- Closes a tilting camera's housing from behind and keeps the camera module from rattling.
- All sizes in mm from the middle of the tilt axis: x across, y rearward, z up.
- Housing: ABS, rear face at y 3.6, outline 8.9 wide and 9.6 high. Its opening is 6.9 wide, from z −4.05 to 3.45, and narrows forward by 0.75° a side. The joint is glued.
- Module: back at y 1.2, with a 6 square foam pad on it, 0.7 thick, to be pressed to 0.5.
- Ribbon: leaves rearward at z −3.1 and needs a passage 4.4 wide.
- With the camera level, the underside comes to rest on the aircraft's floor at z −5.1; that is the upper end of the tilt.
- 50,000 a year, indoor and garden use.

Two jobs set the shape: a plate to close the back, and something that reaches in to press the pad. Both come in one small ABS moulding, the same plastic family that glues easily.

The plate is 1.2 mm thick and follows the housing's outline, so its lower edge can act as the level stop. From it a frame enters the opening with 0.05 mm a side for glue. The frame ends at y 1.7, which leaves the pad its 0.5 mm. It is hollow, so it bears on the pad's border and has no thick core. Its walls are 1.2 mm, as thick as the plate, where about 0.7 would keep the face behind them flat. Faint sinks may therefore show on the plate's rear face, but that lies hidden inside the aircraft and mates with nothing.

A slot 4.4 mm wide is cut up from the bottom edge to z −2.5. The ribbon can be laid in from below instead of being threaded through a hole with its connector on. The mould parts flat at the plate's inner face.

The part in build123d (millimetres):

```python
"""Camera cover."""

from math import radians, tan
from build123d import *

def slope(degrees):
    return tan(radians(degrees))


rim_wall = 1.2
draft = 1
rib_draft = 0.75
foam_gap = 0.5
camera_width, camera_top, camera_bottom, camera_face = 9, 4.5, -5.2, -3
bezel_depth = 0.25
camera_back = 3.6
module_size = 6.5
module_length = 3
module_play = 0.2
module_y = camera_face + bezel_depth + 0.95
ribbon_width, cover_wall = 4.4, 1.2


def camera_block(y0, y1):
    """The camera's outside between two planes, with draft away from the pivot's plane."""
    lean = 2 * abs(y0) * slope(draft)
    with BuildPart() as body:
        with BuildSketch(Plane.XZ.offset(-y0)):
            with Locations((0, (camera_top + camera_bottom) / 2)):
                RectangleRounded(camera_width - lean, camera_top - camera_bottom - lean, 0.4 - lean / 2)
        extrude(amount=y0 - y1, taper=draft)
    return body.part


def camera_room(inset, y0, y1):
    side = module_size + 2 * module_play - 2 * inset
    with BuildPart() as room:
        with BuildSketch(Plane.XZ.offset(-y0)):
            with Locations((0, -0.3)):
                Rectangle(side, side + 0.6)
        extrude(amount=y0 - y1, taper=rib_draft)
    return room.part


# Closes the housing from behind and presses the module's pad
with BuildPart() as cover:
    add(camera_block(camera_back, camera_back + cover_wall))
    add(camera_room(0.05, camera_back, module_y + module_length + foam_gap))
    add(camera_room(0.05 + rim_wall, module_y + module_length + foam_gap, camera_back), mode=Mode.SUBTRACT)
    with Locations((0, camera_back, camera_bottom)):
        Box(ribbon_width, 2 * camera_back, 5.4, mode=Mode.SUBTRACT)

result = cover.part
```
